This is a servo's output: last gear, shaft and horn seat. Heights are from the case joint.

- Ball bearing, bore 4 mm, inner ring 4.8 mm across: z = 6.4 to 8.4 mm.
- Bush, bore 1.5 mm: z = -2.85 to -0.85. A pinion, top at z = 3.37, idles on the shaft between and needs 0.1 mm of end play.
- Potentiometer rotor: sprung D hole, 1.465 mm, flat 0.44 mm from the axis, z = -5.8 to -3.6.
- Driving pinion: 9 teeth, module 0.3, shift +0.45, z = 3.02 to 5.42, 5.85 mm toward -x; 26 N at the teeth.
- Stop ribs from z = 5.42, 3.6 mm or more from the axis, faces 0.95 mm toward -x; they must block it at 90 degrees each way.
- Ceiling: z = 6.4, and 6.0 near the rim. Wall: 4.8 mm from the axis.
- Horn: 24-tooth, 3.9 mm spline to z = 12.3; M2 screw; 11 N sideways, 50 N down when fitted.

20,000 a year.

The wheel needs 30 teeth and a stop lug above them. A hob would run into that lug, so wheel, lug, spline and flat are metal injection moulded together in 420 stainless steel. The piece is then tapped, hardened, and ground on journal and tail.

The wheel is 1.8 mm thick for the 26 N and starts at z = 3.47, 0.1 mm above the idling pinion. The lug is 1.9 mm wide, so its side meets the rib faces at exactly 90 degrees. It covers three teeth that never mesh, and its top slopes at the rim to pass the low ceiling.

A 4.7 mm shoulder touches only the bearing's inner ring. The journal is 3.996 mm, larger than the spline, so the shaft slides in from below. The tail is 1.485 mm, with a flat 0.45 mm from the axis that the rotor's spring grips. The M2 thread is 4 mm deep.

The model, in build123d:

```python
"""Output gear. Here z = 0 is the underside of its wheel, 3.47 mm above the case joint."""

import math
from build123d import *

CASE_W = 12
HEIGHT = 29.6
FOOT = 0.3  # the screw heads stand this far under the cap
CAP_H, MIDDLE_H, DECK_H = 3.1, 9.6, 4.3
CAP_TOP = FOOT + CAP_H
MIDDLE_TOP = CAP_TOP + MIDDLE_H
SEAM = MIDDLE_TOP + DECK_H  # deck, cover, gears and their levels are measured from here
MODULE = 0.3
WHEEL_TEETH = 30
SHIFT = 0.45  # plus on the pinions against undercut, minus on the wheels
TOPPING = 0.2  # modules off a pinion's outside diameter, for a land on its tips
BACKLASH = 0.04
FLOAT = 0.07
RUN = 0.015  # play of a sized bore on its ground pin or tail
BREAK = 0.1
FIRST_WHEEL_T = 0.7
WHEEL_T = 1.0
WHEEL_GAP = 0.45  # from one wheel's face to the next; 0.18 is left at full end play
THRUST_Z = -0.65
FIRST_Z = THRUST_Z + FLOAT
SECOND_Z = FIRST_Z + FIRST_WHEEL_T + WHEEL_GAP
THIRD_Z = SECOND_Z + WHEEL_T + WHEEL_GAP
OUTPUT_Z = THIRD_Z + WHEEL_T + WHEEL_GAP
BEARING_BORE = 4
BEARING_T = 2
BEARING_Z = 6.4
BUSH_BORE = 1.5
POT_H = 2.6
POT_Z = -3.4
ROTOR_SUNK = 0.2
OUTPUT_T, SHOULDER_D = 1.8, 4.7  # the shoulder bears on the inner ring only
SHOULDER_TOP = BEARING_Z - OUTPUT_Z
JOURNAL_D, JOURNAL_LEAD = BEARING_BORE - 0.004, 0.04  # an h5 seat, which slides into the inner ring
JOURNAL_TOP = SHOULDER_TOP + BEARING_T + BREAK
OUTPUT_L = HEIGHT - SEAM - OUTPUT_Z
TAIL_D, TAIL_L = BUSH_BORE - RUN, OUTPUT_Z - POT_Z + POT_H - ROTOR_SUNK  # it carries the second gear and runs in the bush
TAIL_FLAT, TAIL_FLAT_L, TAIL_TIP = 0.45, 2.7, (0.35, 0.5)  # the flat for the potentiometer, from the axis, and the lead-in
SPLINE_D, SPLINE_TEETH, SPLINE_CHAMFER = 3.9, 24, (0.35, 0.45)  # sub-micro servo spline, 24 teeth
SPLINE_MODULE, SPLINE_SHIFT, SPLINE_ANGLE = 0.15, 0.4, 30  # the teeth's exact form
HORN_THREAD, HORN_PITCH, HORN_DEPTH, HORN_DRILL_DEPTH, HORN_DRILL_POINT = 2, 0.4, 4, 5, 118  # M2 for the horn's screw
STOP_W, STOP_H, STOP_SLOPE = 1.9, 0.95, (0.85, 0.3)  # a lug on the three teeth that never mesh; its top falls to pass under the ledge
DOWN = (Align.CENTER, Align.CENTER, Align.MAX)


def tip_d(teeth, shift):
    return MODULE * (teeth + 2 + 2 * shift - (TOPPING if shift > 0 else 0))


def involute_teeth(teeth, shift, thinned=0, module=MODULE, angle=20, outside=None):
    """The outline of a spur gear, with a tooth on +X."""
    a = math.radians(angle)
    pitch = module * teeth / 2
    base, root, tip = pitch * math.cos(a), pitch - (1.25 - shift) * module, (outside or tip_d(teeth, shift)) / 2
    foot = max(base, root)
    radii = [foot + (tip - foot) * (k / 4) ** 2 for k in range(5)]

    def half(r):
        roll = math.acos(base / r)
        return (math.pi / 2 + 2 * shift * math.tan(a) - thinned / module) / teeth + math.tan(a) - a - math.tan(roll) + roll

    def at(tooth, turn, r):
        return r * math.cos(2 * math.pi * tooth / teeth + turn), r * math.sin(2 * math.pi * tooth / teeth + turn)

    # under the base circle a flank runs straight to the land that the hob's tip leaves
    heel = (math.pi / 2 + 2.5 * math.tan(a)) / teeth if root < base else half(root)
    with BuildSketch() as outline:
        with BuildLine():
            for k in range(teeth):
                for side in (-1, 1):
                    Spline([at(k, side * half(r), r) for r in radii])
                    if root < base:
                        Line(at(k, side * heel, root), at(k, side * half(base), base))
                ThreePointArc(at(k, -half(tip), tip), at(k, 0, tip), at(k, half(tip), tip))
                ThreePointArc(at(k, heel, root), at(k + 0.5, 0, root), at(k + 1, -heel, root))
        make_face()
    return outline.sketch


def output_shaft(stock=0):
    """The half section of tail, hub and journal, with grinding stock on the two that run; the tail's stock tapers, for draft."""
    tail, journal, (tip_r, tip_l) = TAIL_D / 2, JOURNAL_D / 2, TAIL_TIP
    with BuildSketch(Plane.XZ) as half:
        Polygon((0, -TAIL_L), (tail - tip_r, -TAIL_L), (tail + stock, tip_l - TAIL_L), (tail + 2 * stock, 0), (SHOULDER_D / 2, 0), (SHOULDER_D / 2, SHOULDER_TOP),
                (journal + stock, SHOULDER_TOP), (journal + stock, JOURNAL_TOP - BREAK), (journal - JOURNAL_LEAD, JOURNAL_TOP), (0, JOURNAL_TOP), align=None)
        fillet(half.vertices().filter_by(lambda v: abs(v.Y) < BREAK).sort_by(Axis.X)[0], BREAK)
    return half.sketch


def output_blank(stock=0):
    """The output gear as it is moulded and sintered, before it is tapped and ground."""
    rim, top = tip_d(WHEEL_TEETH, -SHIFT) / 2, OUTPUT_T + STOP_H
    with BuildPart() as spline:
        with BuildSketch(Plane.XY.offset(JOURNAL_TOP)):
            add(involute_teeth(SPLINE_TEETH, SPLINE_SHIFT, module=SPLINE_MODULE, angle=SPLINE_ANGLE, outside=SPLINE_D))
        extrude(amount=OUTPUT_L - JOURNAL_TOP)
        with BuildSketch(Plane.XZ):
            r, h = SPLINE_CHAMFER
            Polygon((SPLINE_D / 2 - r, OUTPUT_L), (SPLINE_D / 2 + r, OUTPUT_L - 2 * h), (SPLINE_D / 2 + r, OUTPUT_L), align=None)
        revolve(axis=Axis.Z, mode=Mode.SUBTRACT)
    with BuildPart() as blank:
        # the wheel and its stop lug, within one rim
        extrude(involute_teeth(WHEEL_TEETH, -SHIFT, BACKLASH, outside=2 * rim + BREAK), amount=OUTPUT_T)
        Box(CASE_W, STOP_W, 2 * top, align=(Align.MIN, Align.CENTER, Align.MIN))
        with BuildSketch(Plane.XZ):
            Polygon((0, -BREAK), (rim, -BREAK), (rim, top - STOP_SLOPE[1]), (rim - STOP_SLOPE[0], top), (0, top), align=None)
        revolve(axis=Axis.Z, mode=Mode.INTERSECT)
        # the shaft, and the flat on its tail
        revolve(output_shaft(stock), axis=Axis.Z)
        with Locations((TAIL_FLAT, 0, -TAIL_L)):
            Box(TAIL_D, 2 * TAIL_D, TAIL_FLAT_L, align=(Align.MIN, Align.CENTER, Align.MIN), mode=Mode.SUBTRACT)
        add(spline.part)
    return blank.part


core = (HORN_THREAD - HORN_PITCH) / 2
with BuildPart() as gear:
    add(output_blank())
    # the horn screw's thread
    with Locations((0, 0, OUTPUT_L)):
        CounterSinkHole(HORN_THREAD / 2, HORN_THREAD / 2 + BREAK, HORN_DEPTH, 90)
        Hole(core, HORN_DRILL_DEPTH)
    with Locations((0, 0, OUTPUT_L - HORN_DRILL_DEPTH)):
        Cone(0, core, core / math.tan(math.radians(HORN_DRILL_POINT / 2)), align=DOWN, mode=Mode.SUBTRACT)

result = gear.part
```
